On top of each post of a painting gantry lies a head plate, 10 mm thick and 200 mm wide, that carries a long beam. It reaches 930 mm out from the post's face and would sag without help. This part props it from below, in the middle of its width. The post is a 140 mm square hollow section with a wall of 3 mm, or 4 mm on one post in four. Measured from the corner between the post's face and the plate's underside, the outermost of the screws on which the beam stands press down 880 mm out, with up to 3.5 kN. They stand 78 mm to either side of the middle. The booth is full of overspray. Yearly need: 96.

A load of 3.5 kN at 880 mm calls for depth at the post and little at the tip, so the part is a triangle, 860 mm along the head plate and 285 mm down the post, on a flat that lies against the post. The triangle is cut by laser from 8 mm S235 and welded to the flat; together they are welded to both neighbours and painted with them.

Taken alone, without the plate above it, the triangle is most stressed about 55 mm inside the load, where it is 35 mm deep: 6 x 3500 x 55 / (8 x 35²) = 118 MPa. That is half of yield, and the plate relieves it.

The post's wall wouldn't hold the triangle without the flat. The triangle would press on the middle of it, hardest at the lower tip, with about 3 x 3500 x 880 / 285² = 114 N per mm of height. A strip of the 3 mm wall, held by the side walls 134 mm apart, would see 6 x 114 x 134 / (8 x 3²) = 1270 MPa, over five times yield; the 4 mm wall would fail too. So the flat, of S235, is 120 mm wide, 12 mm thick and 325 mm long, and is welded all round to the post's face, from the head plate down. It takes the thrust out to the side walls at 6 x 114 x 120 / (4 x 12²) = 143 MPa. It runs 40 mm past the triangle's lower tip, and sets the triangle 12 mm out from the post.

Both tips end in a blunt 20 mm edge, because a feather edge would burn away under the weld. A triangular window with 10 mm corners takes out metal that does little, and leaves a web 75 mm wide on all three sides. At 8 mm thick the triangle stays well clear of the screws on either side, and the flat's edges end 18 mm short of their middles.

The model, in OpenSCAD:

```openscad
// Long gusset.

$fn = 96;
eps = 0.01;

GUSSET_T = 8;
GUSSET_DROP = 285;
GUSSET_TOE = 20;
LONG_GUSSET = [860, 75];
// the flat that takes the thrust out to the post's side walls
SPREADER_W = 120;
SPREADER_T = 12;
SPREADER_L = 325;

// A triangle with a window; x runs along the head plate, y down the post.
module gusset(reach, web) {
    slope = (GUSSET_DROP - GUSSET_TOE) / (reach - GUSSET_TOE);
    drop = GUSSET_DROP + slope * GUSSET_TOE - web * norm([1, slope]); // where the window's slanted side meets x = 0
    linear_extrude(GUSSET_T)
        difference() {
            // runs eps into the flat
            polygon([
                [-eps, 0], [reach, 0], [reach, GUSSET_TOE],
                [GUSSET_TOE, GUSSET_DROP], [-eps, GUSSET_DROP]
            ]);
            offset(r = 10) offset(delta = -10)
                polygon([
                    [web, web],
                    [(drop - web) / slope, web],
                    [web, drop - slope * web]
                ]);
        }
}

// The triangle, welded on the middle of its flat; x counts from the post's face.
module long_gusset() {
    union() {
        translate([0, 0, GUSSET_T / 2 - SPREADER_W / 2])
            cube([SPREADER_T, SPREADER_L, SPREADER_W]);
        translate([SPREADER_T, 0, 0])
            gusset(LONG_GUSSET[0], LONG_GUSSET[1]);
    }
}

long_gusset();
```
